A rover wheel's drive hangs from a force sensor under the steering; this part joins the two. Zero is where the steering axis meets the level axle; y up, z outboard.

Sensor: underside at y 95, 82 across, with a 20 mm boss 2.5 long, four M6 threads on 60 at 45° and a 5 mm pin hole 30 fore or aft of the axis. Axle housing: seats at z 35 with an 82 mm spigot, 3 long; six M5 threads on 92, one straight above the axle, screws from inboard. The gear motor passes through: 74 across as far in as z 25, then 32 across to z -80.

The tyre starts at z 150, and nothing may hang below y -75. The wheel lifts with 400 N at z 212. The part must come off from below with the steering gear still shut. Dry sand. Eight a year.

The part is a shelf under the sensor and an upright plate for the axle housing, joined by two cheeks. I mill it from one piece of 6061-T6, so the two faces stay square.

The plate is 8 mm thick with an 82 mm bore. Behind it lies an open pocket of 52 mm radius. The M5 heads on the 92 mm circle reach out to 50.3 mm, so they just fit, and the motor lies free in the middle.

The wheel's moment is 400 N x 0.212 m = 85 N m. The M6 screws lie 42 mm apart across it and take 1 kN each. The 5 mm cheeks are 59 mm deep under the shelf, about 15 MPa, and slope away below.

All four sensor screws go in from below. Two are hidden by the lower wall, so it has two 11 mm holes for the key, which also let sand out. A groove and a pocket in the shelf save weight.

CAD program (CadQuery, mm):

```python
"""Knuckle."""

import math
import cadquery as cq


def ring(circle, count, first=0):
    """Points evenly spaced on a bolt circle."""
    return [(circle / 2 * math.cos(a), circle / 2 * math.sin(a)) for a in (math.radians(first + 360 * k / count) for k in range(count))]


CLEAR = {3: 3.4, 4: 4.5, 5: 5.5, 6: 6.6, 8: 9}
EDGE = 0.5  # lead-in chamfers and shoulder radii
DOWEL = 5
DOWEL_PRESS = 4.98
DOWEL_DEPTH = 9
DOWEL_DRILLED = 10.5
TYRE_D = 390
AXLE_Z = TYRE_D / 2
STEER_SEAT = 374
STOP_R = 30
SENSOR_DOWEL = [(0, STOP_R)]
DRUM_D = 84
DRUM_UNDER = -51
SENSOR_H = 33
SENSOR_PILOT = 20
SENSOR_BASE_HOLES = ring(60, 4, 45)
KNUCKLE_R, KNUCKLE_WALL, KNUCKLE_TOP, KNUCKLE_CEILING, KNUCKLE_KNEE = 57, 5, 84, 74, 65
KNUCKLE_FACE, KNUCKLE_FLOOR, KNUCKLE_BACK, KNUCKLE_TOE, KNUCKLE_CORNER = 35, 27, -24, 12, 11
KNUCKLE_PAD = STEER_SEAT + DRUM_UNDER - SENSOR_H - AXLE_Z
KNUCKLE_BORE, KNUCKLE_SOCKET, CHIN_R = 82, 3, 42.5
PAD_GROOVE, PAD_GROOVE_DEPTH = (26, 48), 17  # saves weight
PAD_POCKET, PAD_POCKET_D = [(0, -29)], 20  # over the chin, blind and as deep as the groove; saves weight
KEY_HOLES, KEY_HOLE_D, KEY_HOLE_DEPTH = SENSOR_BASE_HOLES[:2], 11, 13  # let a key reach the outer sensor screws, and sand run out
HOUSING_HOLES = ring(92, 6, 30)


def horseshoe(radius, top, z, height):
    return (
        cq.Workplane("XY", origin=(0, 0, z))
        .moveTo(-radius, 0)
        .threePointArc((0, -radius), (radius, 0))
        .lineTo(radius, top)
        .lineTo(-radius, top)
        .close()
        .extrude(height)
    )


KNUCKLE_SLOPE = [(KNUCKLE_KNEE, KNUCKLE_BACK), (-KNUCKLE_R, KNUCKLE_TOE)]
CHIN_PEAK = CHIN_R * math.sqrt(2)  # the chin carries the pad where that overhangs the back
KNUCKLE_CHIN = [(-KNUCKLE_R, 0), (-KNUCKLE_R, KNUCKLE_BACK), (-CHIN_PEAK - KNUCKLE_BACK, KNUCKLE_BACK), (0, -CHIN_PEAK),
                (CHIN_PEAK + KNUCKLE_BACK, KNUCKLE_BACK), (KNUCKLE_R, KNUCKLE_BACK), (KNUCKLE_R, 0)]

slope = (
    cq.Workplane("YZ")
    .polyline([*KNUCKLE_SLOPE, (-KNUCKLE_R, KNUCKLE_BACK)])
    .close()
    .extrude(2 * KNUCKLE_R, both=True)
)
chin = (
    cq.Workplane("XZ", origin=(0, KNUCKLE_CEILING, 0))
    .polyline(KNUCKLE_CHIN)
    .close()
    .extrude(KNUCKLE_CEILING - KNUCKLE_TOP)
    .edges("|Y")
    .edges(cq.selectors.BoxSelector(
        (-KNUCKLE_R + 1, KNUCKLE_CEILING, KNUCKLE_BACK - 1),
        (KNUCKLE_R - 1, KNUCKLE_TOP, KNUCKLE_BACK + 1),
    ))
    .fillet(KNUCKLE_CORNER)
    .edges("|Y")
    .edges("<Z")
    .fillet(CHIN_R)
)
pocket = (
    horseshoe(KNUCKLE_R - KNUCKLE_WALL, KNUCKLE_CEILING, KNUCKLE_FLOOR, -DRUM_D)
    .edges("|Z")
    .edges(">Y")
    .fillet(KNUCKLE_CORNER)
)

face_plane = cq.Workplane("XY", origin=(0, 0, KNUCKLE_FACE))
pad_plane = cq.Workplane("ZX", origin=(0, KNUCKLE_PAD, 0))  # points are (z, x)
toe_plane = cq.Workplane("XZ", origin=(0, -KNUCKLE_R, 0))

# pad for the force sensor
pad = cq.Workplane("ZX", origin=(0, KNUCKLE_TOP, 0)).circle(DRUM_D / 2).extrude(KNUCKLE_PAD - KNUCKLE_TOP)
groove = (
    cq.Workplane("ZX", origin=(0, KNUCKLE_PAD, 0))
    .circle(PAD_GROOVE[1] / 2)
    .circle(PAD_GROOVE[0] / 2)
    .extrude(-PAD_GROOVE_DEPTH)
)

result = (
    horseshoe(KNUCKLE_R, KNUCKLE_TOP, KNUCKLE_BACK, KNUCKLE_FACE - KNUCKLE_BACK)
    .cut(slope)
    .union(chin)
    .union(pad)
    .cut(pocket)
    .cut(groove)
    # bearing housing
    .copyWorkplane(face_plane)
    .pushPoints([(0, 0)])
    .cskHole(KNUCKLE_BORE, KNUCKLE_BORE + 2 * EDGE, 90, depth=KNUCKLE_FACE - KNUCKLE_FLOOR)
    .pushPoints(HOUSING_HOLES)
    .hole(CLEAR[5], KNUCKLE_FACE - KNUCKLE_FLOOR)
    # force sensor
    .copyWorkplane(pad_plane)
    .pushPoints([(0, 0)])
    .hole(SENSOR_PILOT, KNUCKLE_SOCKET)
    .pushPoints([(z, x) for x, z in PAD_POCKET])
    .hole(PAD_POCKET_D, PAD_GROOVE_DEPTH)
    .pushPoints(SENSOR_DOWEL)
    .hole(DOWEL_PRESS, DOWEL_DEPTH)
    .pushPoints(SENSOR_DOWEL)
    .hole(DOWEL - 0.2, DOWEL_DRILLED)
    .pushPoints([(z, x) for x, z in SENSOR_BASE_HOLES])
    .hole(CLEAR[6], KNUCKLE_PAD - KNUCKLE_CEILING)
    # key holes
    .copyWorkplane(toe_plane)
    .pushPoints(KEY_HOLES)
    .hole(KEY_HOLE_D, KEY_HOLE_DEPTH)
)
```
